The supply lead of a small robot must not slip when someone pulls on it: 60 N along the lead, as IEC 60335-1 asks. Design the piece that grips it inside the housing.

The lead is round, 4.6 mm, PVC-sheathed, and runs along x. Two bosses, 6 mm across, end at z = 0 at y = ±5.8, one on each side of the lead, with pilots for 2.9 mm thread-forming screws. Between them a rib of the housing, 1.5 mm wide, crosses above the lead with its edge at z = 3.5. Your piece comes from below and closes the gap. The screws are driven from below as well. It stays clamped for the product's life in a warm housing. We build 50,000 robots a year, one piece in each.

The grip comes from squeeze. With a flat face on the bosses at z = 0, the lead is pressed from 4.6 to 3.5 mm, about a quarter, whatever the fitter's torque. The housing's narrow rib bites from the other side. A plain face would not be enough, as the sums below show, so mine has two ridges across the lead.

With a friction of 0.3 on two sides, 60 N needs about 100 N of squeeze. Between screws 11.6 mm apart that bends the piece with 100 x 11.6 / 4 = 290 N mm. A section of 7 x 3 mm, its ridges not counted, has 10.5 mm³, so it sees 28 MPa at most. Unfilled plastic would creep under that in a warm housing and let go; moulded PA6 with 30% glass holds it.

The lead itself doesn't give those 100 N. Its soft PVC yields at about 10 MPa, and the rib presses on some 1.5 x 4 = 6 mm² of it. That makes 60 N of squeeze, which on a plain face holds 2 x 0.3 x 60 = 36 N of the 60 N, and less as the warm PVC relaxes. So two ridges cross the lead at x = ±2.75, each 1 mm high, 1 mm wide and 5 mm long with rounded edges, and the lead must wind round the rib. To slip, it has to force a slice of its section, 1 mm deep and 2.7 mm² large, over each ridge. At 10 MPa that takes 2 x 2.7 x 10 = 54 N more, 90 N in all, and the friction may fade from 36 to 6 N before 60 N moves the lead. The ridges are on both faces, so that either may face the lead, and stay 1 mm clear of the bosses and the screws' heads. Warm PVC is also softer, so a lead that has aged warm in the clamp must still stand the 60 N pull.

The plan is a bar with round ends, 7 x 18.6 mm, which covers both bosses. Two plain holes of 3.3 mm clear the screws. It is the same from either end, so it can't be fitted the wrong way round.

CAD program (build123d, mm):

```python
"""Cord clamp."""

import math
from functools import cache
from build123d import *

DRAFT = 1.0
RIB_DRAFT = 0.6
BOSS_D = 6.0
CLEAR_D = 3.3
CLAMP_HOLES = 11.6
CLAMP_T = 3
RIDGE_X = 2.75  # on either side of the housing's rib
RIDGE_W = 1
RIDGE_L = 5
RIDGE_H = 1
RIDGE_EDGE_R = 0.3


def tan(degrees):
    return math.tan(math.radians(degrees))


def peg(spots, d, z0, z1, draft=RIB_DRAFT, mode=Mode.ADD):
    """Round bosses or holes, d across at z0, that narrow by their draft toward z1."""
    radii = [d / 2, d / 2 - abs(z1 - z0) * tan(draft)][::1 if z1 > z0 else -1]
    with Locations(*[(x, y, (z0 + z1) / 2) for x, y in spots]):
        if draft:
            Cone(*radii, abs(z1 - z0), mode=mode)
        else:
            Cylinder(d / 2, abs(z1 - z0), mode=mode)


def bore(spots, d, z0, z1, draft=0.0):
    peg(spots, d, z0, z1, draft, Mode.SUBTRACT)


def oblong(at, length, width, z, r=0.0, turn=0.0):
    with BuildSketch(Plane.XY.offset(z)) as sketch:
        with Locations(at):
            if r >= min(length, width) / 2 - 1e-6:
                SlotOverall(max(length, width), min(length, width), rotation=turn + 90 * (width > length))
            elif r:
                RectangleRounded(length, width, r, rotation=turn)
            else:
                Rectangle(length, width, rotation=turn)
    return sketch.sketch


def bar(at, length, width, z0, z1, draft=RIB_DRAFT, r=0.0, turn=0.0, mode=Mode.ADD):
    """A rib, block or pocket, length x width at z0, that narrows by its draft toward z1."""
    lean = abs(z1 - z0) * tan(draft)
    loft([oblong(at, length, width, z0, r, turn), oblong(at, length - 2 * lean, width - 2 * lean, z1, r and r - lean, turn)], ruled=True, mode=mode)


@cache
def make_cord_clamp():
    with BuildPart() as clamp:
        bar((0, 0), BOSS_D + 1, CLAMP_HOLES + BOSS_D + 1, 0, -CLAMP_T, DRAFT, r=(BOSS_D + 1) / 2)
        bore([(0, s * CLAMP_HOLES / 2) for s in (1, -1)], CLEAR_D, 0, -CLAMP_T)
        for x in (RIDGE_X, -RIDGE_X):  # the lead winds over these and under the rib; either face may meet it
            bar((x, 0), RIDGE_W, RIDGE_L, 0, RIDGE_H)
            bar((x, 0), RIDGE_W, RIDGE_L, -CLAMP_T, -CLAMP_T - RIDGE_H)
        for end in (0, -1):  # round crests don't cut the sheath
            fillet(clamp.edges().group_by(Axis.Z)[end], RIDGE_EDGE_R)
    return clamp.part


result = make_cord_clamp()
```
